A 290 kg foot motor drives a belt, and must move to fit and tension it. Design the slide between motor and machine bed. The datum is the middle of the motor's four feet, x along the belt, y along the motor's shaft.

- Motor feet: 18.5 mm holes at x ±178, y ±143. They reach to y ±171.
- Bed: four M16 threads at x ±200, y ±210 when the motor is in mid position.
- Travel: 50 mm either way along x.
- Two M16 push screws press on the slide's edge at y ±150, 13 mm above the bed. The blocks that hold them stand at x = -335.
- Belt pull: up to 6 kN along x.
- The motor is taken off without reaching under the slide. Dry, inside a hood.
- 12 a year.

The plate needs threads for the motor, slots for the bed and an edge thick enough to push on. A flat S235 plate of 560 x 480 x 20 does all three. It is laser-cut, tapped and painted.

The motor's four M16 studs screw into the plate itself, so nothing has to be held from below. At 20 mm the thread is longer than the stud's diameter, and the push screws, centred at 13 mm, meet solid edge.

The four slots are 117.5 x 17.5 and give an M16 bolt the full 100 mm of travel. They lie at y ±210, outside the feet, so a spanner reaches the bolts with the motor in place. About 21 mm of plate is left outside each slot.

With the motor 50 mm in, the edge stops at x = -330, 5 mm short of the blocks.

The part in CadQuery (millimetres):

```python
"""Motor slide."""

import cadquery as cq

CLEAR = {4: 4.5, 5: 5.5, 6: 6.6, 8: 9, 10: 11, 12: 13.5, 16: 17.5, 20: 22}  # clearance holes
MAIN_A = 356
MAIN_B = 286
SLIDE_W, SLIDE_L, SLIDE_T, SLIDE_BOLTS, SLIDE_TRAVEL = 560, 480, 20, (400, 420), 100  # 50 in to fit the belt, 50 out to take it up

slide = (
    cq.Workplane("XY")
    .box(SLIDE_W, SLIDE_L, SLIDE_T, centered=(True, True, False))
    .edges("|Z")
    .fillet(12)
    .faces(">Z")
    .workplane(origin=(0, 0, 0))
    .rarray(MAIN_A, MAIN_B, 2, 2)
    .hole(16)
    .faces(">Z")
    .workplane(origin=(0, 0, 0))
    .rarray(*SLIDE_BOLTS, 2, 2)
    .slot2D(SLIDE_TRAVEL + CLEAR[16], CLEAR[16])
    .cutThruAll()
)

result = slide
```
